This is the lower of two plates that form a six-rotor drone's body; we need 200 a year. Datum: the point on the plate's underside where the arms' axes cross in plan, 1.5 behind the middle of its length; nose to +y, in mm.

Six arm blocks stand on it, every 60 degrees from +x, centred at radius 81.5 (0 and 180 degrees) or 127.5 (the others). Each has M4 screws at ±22.5 along and ±24.5 across the arm, and two 4 mm dowels at ±24.5 across, which push or pull with 1.6 kN each.

M3 screws hold posts at (0, ±148) and (±86, ±52), a circuit board at (±34, ±26), and cover brackets at x = ±13, 17.6 inside the cover's rim at nose and tail. Battery leads pass at (0, ±24) in grommets for 15 mm holes. Their cleat needs M3 clinch nuts at (93, ±16).

The cover's rim curve, 423 by 276, is supplied as points; its skirt's inner face lies 2 inside. Spray comes from below.

The plate must take concentrated dowel forces and keep spray out, so it is a closed sheet with no lightening windows.

I use 2 mm aluminium 7075-T6. A dowel bears on 4 x 2 mm, so 1.6 kN gives 200 MPa, which this alloy carries.

The edge follows the cover's rim 5 mm inside it. That leaves about 3 mm to the skirt, enough for the cover to drop over, and narrow enough for a foam strip under the edge to bridge.

The outline and the plain holes are laser-cut: 4.5 mm for M4, 3.4 mm for M3 and 15 mm for the lead grommets. The screws only clamp, so they have clearance. The twelve dowel holes set the arms' positions and are reamed to 4.05 mm in a jig. The two clinch-nut holes are reamed, since those nuts need a close hole, and in this hard sheet a hardened kind. They are 4.3 mm: an M3 nut's shank measures up to 4.22 mm and wants a hole of 4.25 to 4.33 mm, so 4.2 mm would be too tight. Paint protects the sheet.

CAD program (CadQuery, mm):

```python
"""Bottom plate."""

import math
from itertools import accumulate
import cadquery as cq

ARM_ANGLES = (0, 60, 120, 180, 240, 300)
CLEAR = {3: 3.4, 4: 4.5, 5: 5.5, 6: 6.6}
SIDE_ROOT_R, CORNER_ROOT_R = 53, 99
PLATE_T = 2
PLATE_Z = 25
BOTTOM_INSET = 5
ROOT_SCREW_Y = 24.5
ROOT_FIRST = 6
ROOT_SPAN = 45
DOWEL_D = 4
DOWEL_SLIP = 0.05
POSTS = [(0, 148), (0, -148), (86, 52), (-86, 52), (86, -52), (-86, -52)]
BRACKET_X = 13
BRACKET_SCREW_IN = 15.5
CANOPY_PLAY = 0.05
CANOPY_WALL = 1.8
CANOPY_RIM = -30
CANOPY_DRAFT = 3
WAIST_X = 120
CANOPY_ROWS = [
    (0, 213, 12, 0, 124), (20, 213, 12, 8, 123), (36, 209, 13, 15, 121), (46, 197, 19, 21, 118), (56, 183, 28, 27, 114),
    (70, 168, 36, 33, 110), (86, 152, 40, 39, 104), (101, 135, 38, 45, 98), (118, 119, 31, 50, 91), (132, 107, 26, 54, 85),
    (138, 95, 25, 58, 78), (133, 82, 29, 62, 71), (125, 68, 36, 66, 62), (121, 56, 42, 69, 52), (WAIST_X, 45, 46, 73, 42),
    (WAIST_X, 36, 49, 76, 34), (WAIST_X, 20, 52, 80, 19), (WAIST_X, 0, 53, 85, 0), (WAIST_X, -20, 52, 89, -20),
    (WAIST_X, -32, 50, 91, -32), (WAIST_X, -42, 48, 93, -42), (122, -53, 45, 95, -53), (129, -66, 41, 97, -66),
    (136, -81, 37, 99, -81), (138, -97, 35, 101, -97), (132, -115, 37, 101, -112), (119, -135, 41, 96, -127),
    (104, -154, 44, 85, -143), (88, -173, 44, 72, -160), (70, -189, 41, 58, -174), (50, -204, 37, 42, -186),
    (26, -210, 35, 22, -190), (0, -210, 35, 0, -191)]
BOARD_POSTS = [(sx * 34, sy * 26) for sx in (1, -1) for sy in (1, -1)]
BATTERY_PAD_Y = 24
LEAD_GROMMET_HOLE = 15
CLEAT_X = 93
CLEAT_SCREW_Y = 16
CLINCH_HOLE = 4.3  # an M3 clinch nut wants 4.25 to 4.33
BOTH = (1, -1)
LEAN = math.tan(math.radians(CANOPY_DRAFT))
BRACKET_INSET = CANOPY_WALL + CANOPY_PLAY + (-PLATE_Z - CANOPY_RIM) * LEAN
ROOT_R = [SIDE_ROOT_R if a % 180 == 0 else CORNER_ROOT_R for a in ARM_ANGLES]


def corners(x, y):
    return [(sx * x, sy * y) for sx in BOTH for sy in BOTH]


RIM_START = [row[:2] for row in CANOPY_ROWS].index((WAIST_X, -32))
RIM_ROWS = CANOPY_ROWS[RIM_START::-1] + [(-x, y, z, -cx, cy) for x, y, z, cx, cy in CANOPY_ROWS[1:-1]] + CANOPY_ROWS[:RIM_START:-1]
RIM_INWARD = [cq.Vector(a[1] - b[1], b[0] - a[0], 0).normalized() for a, b in zip(RIM_ROWS[-1:] + RIM_ROWS[:-1], RIM_ROWS[1:] + RIM_ROWS[:1])]
RIM_RUN = [0, *accumulate(math.dist(a[:2], b[:2]) for a, b in zip(RIM_ROWS, RIM_ROWS[1:] + RIM_ROWS[:1]))]


def rim_plan(inset):
    """A smooth loop through one point for each row of the rim, from the straight waist."""
    points = [(row[0] + inward.x * inset, row[1] + inward.y * inset) for row, inward in zip(RIM_ROWS, RIM_INWARD)]
    return cq.Workplane("XY").spline(points, periodic=True, parameters=RIM_RUN, makeWire=True)


BRACKET_LINE = cq.Edge.makeLine(cq.Vector(BRACKET_X, -300, PLATE_T / 2), cq.Vector(BRACKET_X, 300, PLATE_T / 2))
SKIRT_CROSSINGS = [v.Y for v in BRACKET_LINE.intersect(rim_plan(0).extrude(PLATE_T).val()).Vertices()]
SKIRT_ENDS = [max(SKIRT_CROSSINGS), min(SKIRT_CROSSINGS)]  # the rim at nose and tail
ARMS = [cq.Location((0, 0, 0), (0, 0, 1), a) for a in ARM_ANGLES]
ROOT_CLAMPS = [arm * cq.Location((root + ROOT_FIRST + ROOT_SPAN / 2, 0, 0)) for arm, root in zip(ARMS, ROOT_R)]
ROOT_SCREWS = [(clamp * cq.Location((x, y, 0))).toTuple()[0] for clamp in ROOT_CLAMPS for x, y in corners(ROOT_SPAN / 2, ROOT_SCREW_Y)]
ROOT_DOWELS = [(clamp * cq.Location((0, s * ROOT_SCREW_Y, 0))).toTuple()[0] for clamp in ROOT_CLAMPS for s in BOTH]
BRACKET_SCREWS = [(s * BRACKET_X, y - math.copysign(BRACKET_INSET + BRACKET_SCREW_IN, y)) for y in SKIRT_ENDS for s in BOTH]
BATTERY_PADS = [(0, s * BATTERY_PAD_Y) for s in BOTH]
CLEAT_SCREWS = [(CLEAT_X, s * CLEAT_SCREW_Y) for s in BOTH]

result = (
    rim_plan(BOTTOM_INSET)
    .extrude(PLATE_T)
    .faces(">Z")
    .workplane(origin=(0, 0, 0))
    .pushPoints(ROOT_SCREWS)
    .hole(CLEAR[4])
    .pushPoints(POSTS + BOARD_POSTS + BRACKET_SCREWS)
    .hole(CLEAR[3])
    .pushPoints(BATTERY_PADS)
    .hole(LEAD_GROMMET_HOLE)
    .pushPoints(ROOT_DOWELS)
    .hole(DOWEL_D + DOWEL_SLIP)
    .pushPoints(CLEAT_SCREWS)
    .hole(CLINCH_HOLE)
)
```
